Seven TO-247 transistors are screwed to an earthed aluminium heat sink. Their metal backs carry up to 400 V, so something must insulate them and still pass the heat, about 5 W from each.

Datum: the lower rear corner of the sink's flat face, y along it, z up, in mm. The M3 screws are at y 37 to 157, every 20, all at z 32.5. Each body is 16 wide and reaches 14.8 below its screw and 6.2 above. The bare legs go on down to z 6.5, only 3 in front of the bodies' mounting plane. The face is 188 × 83, but a rectifier that must touch bare metal starts at z 45. The sink gets to 75 °C. One set a unit, 500 a year.

A soft silicone sheet insulates and fills the roughness of both faces without grease. I take a heat-conducting grade of about 1.5 W/mK, 0.5 mm thick. The heat leaves a body only by its metal back, about 14 × 17 mm. Under one back that is 0.0005/(1.5 × 0.000238) = 1.4 K/W, so 5 W costs 7 K.

Seven small pads could be forgotten or slip, so it is one strip, 146 × 39 mm, held by all seven screws through 3.4 mm holes. It covers y 24 to 170, which is 5 mm beyond the outer bodies, and ends at z 42, 3.3 mm above them and clear of the rectifier.

Downwards it runs to z 3, past the tips of the legs. So no live leg faces bare metal, even if it is bent. The outline is plain, with 2 mm corners, and is laser-cut from sheet.

The model, in CadQuery:

```python
"""Thermal pad, drawn flat from the brief's datum: x is the brief's y, y is its z, and z points out of the sink's face."""

import cadquery as cq

CLEAR = {3: 3.4, 4: 4.5}
FIN_PITCH = 9
FIN_T = 2
DEVICE_Y, DEVICE_Z = [37 + 20 * k for k in range(7)], FIN_T / 2 + 3.5 * FIN_PITCH  # TO-247 seats
THERMAL_PAD, THERMAL_PAD_T = (146, 39), 0.5

pad = (
    cq.Workplane("XY")
    .center(DEVICE_Y[3], DEVICE_Z - 10)
    .box(*THERMAL_PAD, THERMAL_PAD_T, centered=(True, True, False))
    .edges("|Z")
    .fillet(2)
    .faces(">Z")
    .workplane(origin=(0, 0, 0))
    .pushPoints([(y, DEVICE_Z) for y in DEVICE_Y])
    .hole(CLEAR[3])
)

result = pad
```
